Leaning hands and dropped workpieces must not land on a circuit board on our training station. Design its cover.

The board is 66 wide (x) and 110 long (y), on a flat base of slot profile. Datum: the board's middle, on the base.

- Its tallest part is the PLC connector at the left edge, 22 above the base; the PLC's plug comes in from the left.
- A row of plugs along the right edge reaches 19.4. Their leads leave upwards, then turn out to the right.
- The base has an 8 mm T-slot along y at x 12, which takes M4 nuts.
- Free base: y -80 to 74, and to the left as far as x -48.

Somebody will lean on the top with 100 N. The cover comes off for fault finding. We make 150 a year and have no press tools.

The PLC's plug comes in from the left and the leads leave to the right, so those two sides stay open. What remains is a hat: a top, two walls and two feet, laser-cut from 1.52 mm 5052-H32 and bent four times. The alloy takes these tight bends, and no corner needs welding.

The hat is 68 wide and 116 long outside, which leaves 1.5 mm at each end of the board. It is 41 high. That gives 20 mm above the plugs for their leads to turn.

The feet reach 14 mm out, front and rear, inside the free base. Each has one 4.5 mm hole over the T-slot, so two screws free the cover.

The holes lie 46 mm from the hat's left edge, so the hat reaches 1 mm past the board on the left and on the right. With the holes at 43 mm, it would start at x -31 and leave 2 mm of the board bare on the left, where a dropped workpiece can strike it.

Treat the top as a plain beam between the walls: 100 x 116 / 4 = 2,900 N mm over 26 mm³ is 111 MPa, below this sheet's yield. It sags about 2 mm, far from the connector.

The part in FreeCAD (millimetres):

```python
"""Board cover. The origin lies on the base, at the left end of the front wall's outer face: x -34, y -58 from the board's middle."""

import math
import FreeCAD as App
import Part
from FreeCAD import Vector

CLEARANCE = {3: 3.4, 4: 4.5, 5: 5.5}
THIN_SHEET = 1.52
COVER_W = 68
COVER_L = 116
COVER_H = 41
COVER_FOOT = 14
COVER_HOLE = (46, 7.5)  # sets the hat over the whole board


def outline(corners):
    """A face on the YZ plane through corners (y, z) or (y, z, radius)."""
    points = [Vector(0, c[0], c[1]) for c in corners]
    bends = []
    for i, corner in enumerate(corners):
        point = points[i]
        if len(corner) == 2:
            bends.append((point,))
            continue
        radius = corner[2]
        back = (points[i - 1] - point).normalize()
        ahead = (points[(i + 1) % len(points)] - point).normalize()
        half = back.getAngle(ahead) / 2
        reach = radius / math.tan(half)
        middle = point + (back + ahead).normalize() * (radius / math.sin(half) - radius)
        bends.append((point + back * reach, middle, point + ahead * reach))
    edges = []
    for before, bend in zip(bends[-1:] + bends[:-1], bends):
        edges.append(Part.LineSegment(before[-1], bend[0]).toShape())
        if len(bend) == 3:
            edges.append(Part.Arc(*bend).toShape())
    return Part.Face(Part.Wire(edges))


def bent(line, thickness, radius):
    """The section of a bent sheet, from the corners of its face on the right hand."""
    heads = [math.atan2(b[1] - a[1], b[0] - a[0]) for a, b in zip(line, line[1:])]
    near, far = [], []
    for point, before, after in zip(line, heads[:1] + heads, heads + heads[-1:]):
        turn = math.remainder(after - before, math.tau)
        reach, middle = thickness / math.cos(turn / 2), before + turn / 2
        radii = [(radius + thickness,), (radius,)][::1 if turn > 0 else -1] if turn else [(), ()]
        near.append((*point, *radii[0]))
        far.append((point[0] - reach * math.sin(middle), point[1] + reach * math.cos(middle), *radii[1]))
    return outline(near + far[::-1])


t = THIN_SHEET
section = bent([(-COVER_FOOT, 0), (t, 0), (t, COVER_H - t), (COVER_L - t, COVER_H - t), (COVER_L - t, 0), (COVER_L + COVER_FOOT, 0)], t, t)
cover = section.extrude(Vector(COVER_W, 0, 0))
for y in (-COVER_HOLE[1], COVER_L + COVER_HOLE[1]):
    cover = cover.cut(Part.makeCylinder(CLEARANCE[4] / 2, t + 2, Vector(COVER_HOLE[0], y, -1)))

result = cover
Part.show(result)
```
